- Ends a drone's carbon wing spar, so that a rotor boom can be clamped on and taken off again.
- Datum: the sleeve's outer mouth.
- The spar tube, 39.9 mm outside and 38 mm inside, ends 106 mm in. A 4 mm cross pin goes through it fore and aft, 121 mm in.
- The boom grips a 25 mm journal with two clamps, each 12 mm wide, centred 29 and 76 mm in. It needs a stop at the inner clamp's inner face.
- An M4 lock screw enters the journal from below at each clamp.
- Between clamp and spar the sleeve passes a 29.5 mm hole in the boom's skin. The skin's face toward the spar is 102.5 mm in.
- A later outer wing will plug into the mouth with a 21 mm stub.
- Loads: 29.5 N m of twist, and 106 N of lift centred 52.5 mm in.
- Outdoor use; the boom is slid on and off often.
- 80 a year.

Apart from the cross holes, every surface here is round about one axis, so the sleeve is turned from bar. I take 7075-T6 for a thin journal that is clamped again and again. Hard anodising resists wear from the sliding boom and keeps the aluminium from corroding against the carbon.

The journal is 24.92 mm in diameter and 82 mm long, which ends it at the inner clamp and makes the stop. Its 21 mm bore is the outer wing's socket. Twist gives 29.5 N m × 12.5 mm / 18,800 mm⁴ = 20 MPa of shear, so even several times that at the 4.5 mm lock-screw holes is low.

The neck is 28 mm and passes the boom's skin. A 3 mm flange butts on the spar's end. Behind it a spigot, 30 mm long and 37.8 mm in diameter, is bonded into the tube, and the cross pin goes through its middle. The spigot's wall is only 1.2 mm, since the tube backs it.

The part in build123d (millimetres):

```python
"""Spar sleeve. Bonded and pinned in the spar's end. The boom clamps on its journal, against the shoulder; the bore is the socket for an outer wing. Built along z from the mouth, with +x pointing down."""

from build123d import *

RIGHT, LEFT = SIDES = (-1, 1)
TRACK = 1000
CLEAR = {3: 3.4, 4: 4.5, 5: 5.5}
STUB_X = 50
FITTING_THICK = 2.5
TUBE_D = 35
SLIP, SEAT_PLAY = 0.1, 0.2  # the spar tube is ground SLIP under size, and the spigot is SEAT_PLAY under the tube's bore
CROSS_PIN = 4
CLAMP_WIDTH = 12
BOSS_BOLT_X = (TUBE_D + CLAMP_WIDTH) / 2
SPAR_D = 40
SPAR_BORE = 38
JOURNAL_D, JOURNAL_BORE, JOURNAL_PLAY, JOURNAL_END = 25, 21, 0.08, TRACK / 2 + STUB_X + FITTING_THICK
NECK_D, NECK_BORE, SLEEVE_FLANGE, SLEEVE_SPIGOT, SLEEVE_WALL = 28, 25, 3, 30, 1.2
SPAR_END = TRACK / 2 - STUB_X - 0.5 - SLEEVE_FLANGE
SLEEVE_PIN_X = SPAR_END - SLEEVE_SPIGOT / 2
ON_BASE = (Align.CENTER, Align.CENTER, Align.MIN)
AFT = (0, 1, 0)


def facing(origin, way, across=None):
    return Location(Plane(origin, x_dir=across, z_dir=way))


PIN_HOLE = CROSS_PIN + 0.1
SLEEVE_HOLES, SLEEVE_PIN = [JOURNAL_END - TRACK / 2 + side * BOSS_BOLT_X for side in SIDES], JOURNAL_END - SLEEVE_PIN_X
SLEEVE_SHOULDER, SLEEVE_SEAT = SLEEVE_HOLES[1] + CLAMP_WIDTH / 2, JOURNAL_END - SPAR_END
SLEEVE_LENGTH, SPIGOT_D = SLEEVE_SEAT + SLEEVE_SPIGOT, SPAR_BORE - SEAT_PLAY
SLEEVE_STEPS = ((JOURNAL_D - JOURNAL_PLAY, SLEEVE_SHOULDER), (NECK_D, SLEEVE_SEAT - SLEEVE_FLANGE), (SPAR_D - SLIP, SLEEVE_SEAT), (SPIGOT_D, SLEEVE_LENGTH))  # diameter, end
SLEEVE_BORES = ((JOURNAL_BORE, SLEEVE_SHOULDER + 3), (NECK_BORE, SLEEVE_SEAT), (SPIGOT_D - 2 * SLEEVE_WALL, SLEEVE_LENGTH))


def stepped(steps):
    """The outline of a turned piece from its diameters and the end of each."""
    return [(d / 2, z) for (d, end), start in zip(steps, (0, *(end for _, end in steps))) for z in (start, end)]


with BuildPart() as sleeve:
    with BuildSketch(Plane.XZ):
        Polygon(*stepped(SLEEVE_BORES)[::-1], *stepped(SLEEVE_STEPS), align=None)
    revolve(axis=Axis.Z)
    chamfer([sleeve.edges().group_by(Axis.Z)[k].sort_by(SortBy.RADIUS)[-1] for k in (0, -1)], 0.5)
    with Locations(*[facing((0, 0, z), (1, 0, 0)) for z in SLEEVE_HOLES]):
        Cylinder(CLEAR[4] / 2, JOURNAL_D, align=ON_BASE, mode=Mode.SUBTRACT)
    with Locations(facing((0, 0, SLEEVE_PIN), AFT)):
        Cylinder(PIN_HOLE / 2, SPAR_D, mode=Mode.SUBTRACT)

result = sleeve.part
```
